A robot carries an equipment cabinet on each leg, between two posts. Design the wall that closes the cabinet's rear end and also holds the cabinet to the rear post.

x is measured from the cabinet's middle toward this end, and depth from its back face outward.
- The cabinet's folded shell ends at x = 377. It is 300 high and 156 deep, with 4 mm outside radii at its back corners.
- The post's near face is at x = 380 and its outer face at depth 170, with the corner between them rounded to 4 mm. That outer face has a vertical slot for M6 nuts at x = 400.
- The door lies between depth 158 and 170 and ends at x = 371.
- A stop button's cable leaves through an M16 gland at mid-height. Outside, the gap between two posts runs from depth 50 to 130.

The cabinet weighs 19 kg and stands on a shelf. Shocks of 3 g try to throw it outward, against this wall and the one at the front. Wet, muddy surroundings. 20 a year.

One piece can close the end and reach the post, so no separate bracket is welded on. It is 2 mm 5052, laser cut with one fold.

The wall covers the shell's end, 300 mm high, with 4 mm corners at the back to match the shell's bends. It stands at x = 377 to 379, 1 mm clear of the post. Past the shell it runs on outward beside the door's edge, 6 mm away, then folds over the post's outer face as an ear 256 mm high.

Two 6.6 mm holes at x = 400, 180 mm apart, meet the post's slot. At 3 g the cabinet pulls with 560 N, half of it on this ear. Over a 22 mm lever that is 6.2 N m, or 36 MPa in the sheet.

The cable's 16.2 mm hole sits at depth 90, the middle of the gap between the posts. The ear's free corners are rounded to 10 mm.

CAD program (FreeCAD, mm):

```python
"""Rear wall."""

import math

import FreeCAD as App
import Part
from FreeCAD import Vector

ENDS = (1, -1)
CLEAR = {3: 3.4, 4: 4.5, 5: 5.5, 6: 6.6, 8: 9}  # clearance holes by thread
SHEET = 2
BEND_R = 2
EDGE_BREAK = 0.3
CELL = 40
LENGTH = 920
POST_X = LENGTH / 2 - CELL
PORTAL_X = POST_X - CELL / 2
CABINET_X, CABINET_H, CABINET_DEPTH, SHELL_DEPTH = 379, 300, 170, 156
EAR_H, EAR_X, EAR_SCREW = 256, 422, 90
STOP_DEPTH = 90  # the gland of the stop station's lead
GLAND_HOLE_D = 16.2  # M16 x 1.5 gland
TOL = 1e-4


def folded(x, start, z, end, y, t=SHEET, radius=BEND_R):
    """The section of a bent sheet whose middle runs through the points (x, start), (x, z) and (end, z)."""
    h = t / 2
    cx, cz = x + h + radius, z - h - radius

    def bend(r):
        d = r * math.sqrt(0.5)
        return Part.Arc(Vector(cx - r, y, cz), Vector(cx - d, y, cz + d), Vector(cx, y, cz + r)).toShape()

    def line(a, b):
        return Part.LineSegment(Vector(a[0], y, a[1]), Vector(b[0], y, b[1])).toShape()

    return Part.Face(Part.Wire([
        line((x - h, start), (x - h, cz)),
        bend(radius + t),
        line((cx, z + h), (end, z + h)),
        line((end, z + h), (end, z - h)),
        line((end, z - h), (cx, z - h)),
        bend(radius),
        line((x + h, cz), (x + h, start)),
        line((x + h, start), (x - h, start)),
    ]))


def break_edges(sheet, size):
    """Chamfers the cut edges on both faces of the sheet; size 0 leaves it as the laser cuts it."""
    if not size:
        return sheet
    # neither the edges across the sheet nor the tangent lines of the bend
    edges = [e for e in sheet.Edges if e.Length > SHEET + TOL and abs(e.Length - EAR_H) > TOL]
    return sheet.makeChamfer(size, edges)


edge = EDGE_BREAK
gland = True

x, ear = CABINET_X - SHEET / 2, CABINET_DEPTH + SHEET / 2
ears = folded(x, SHELL_DEPTH, ear, EAR_X, -EAR_H / 2).extrude(Vector(0, EAR_H, 0))
ears = ears.makeFillet(10, [e for e in ears.Edges
                            if e.CenterOfMass.x > EAR_X - TOL and abs(e.Length - SHEET) < TOL])

y, corner = CABINET_H / 2, BEND_R + SHEET
back = Part.makeBox(SHEET, CABINET_H, SHELL_DEPTH, Vector(x - SHEET / 2, -y, 0))
back = back.makeFillet(corner, [e for e in back.Edges
                                if e.CenterOfMass.z < TOL and abs(e.Length - SHEET) < TOL])

wall = ears.fuse(back).removeSplitter()
wall = break_edges(wall, edge)

for e in ENDS:
    wall = wall.cut(Part.makeCylinder(CLEAR[6] / 2, 1000, Vector(PORTAL_X, e * EAR_SCREW, -500)))
if gland:
    wall = wall.cut(Part.makeCylinder(GLAND_HOLE_D / 2, 1000, Vector(-500, 0, STOP_DEPTH), Vector(1, 0, 0)))

result = wall
Part.show(result)
```
